The forefinger starts each stroke of a hand-held pipette with this key. Please design it for 4,000 units a year.

It works in the front wall of a small pod. With the wall's outer face as z = 0 and z pointing out to the finger, the wall is 1.3 mm thick and has a window 6.7 mm wide and 9.8 mm high. Behind it the pod is 8.8 mm wide and 11.3 mm high. The pod is closed round the key, which must not fall out.

A bought switch sits behind, on the same centre. Its plunger is 3.5 mm across, ends at z = -2.4, and moves 1.3 mm at about 2 N. The switch's body begins at z = -3.9. The finger should still feel the key above the wall when it is fully pressed. Skin and 70% ethanol touch it all day.

The key must slide without sticking in a plastic window and resist ethanol, which acetal does. It is moulded in a straight pull.

The button measures 6.4 × 9.4 mm at its root, with 0.15 mm of play at the sides and 0.2 mm above and below. It stands 1.4 mm proud, so after 1.3 mm of travel the finger still finds 0.1 mm. The top edge is rounded by 0.7 mm.

A flange of 8 × 10.8 mm, 1 mm thick, lies behind the wall and keeps the key in. Its back is at z = -2.4, level with the plunger. Fully pressed, it stops 0.2 mm short of the switch's body.

Two pockets, 2.5 mm deep, core the back and leave a top wall of 1.3 mm. The 1.6 mm rib between them crosses the centre and presses the plunger directly.

The part in build123d (millimetres):

```python
"""Trigger."""

from build123d import *

TRIGGER_W = 6.4
TRIGGER_H = 9.4

with BuildPart() as trigger:
    with BuildSketch(Plane.XY.offset(-2.4)):
        Rectangle(TRIGGER_W + 1.6, TRIGGER_H + 1.4)
    extrude(amount=1)
    with BuildSketch(Plane.XY.offset(-1.4)):
        RectangleRounded(TRIGGER_W, TRIGGER_H, 1.2)
    extrude(amount=2.8, taper=1)
    fillet(faces().sort_by(Axis.Z)[-1].edges(), 0.7)
    with BuildSketch(Plane.XY.offset(-2.4)):  # cored beside the rib that presses the switch
        with GridLocations(0, 4.2, 1, 2):
            RectangleRounded(TRIGGER_W - 2.4, 2.6, 0.5)
    extrude(amount=2.5, taper=1, mode=Mode.SUBTRACT)

result = trigger.part
```
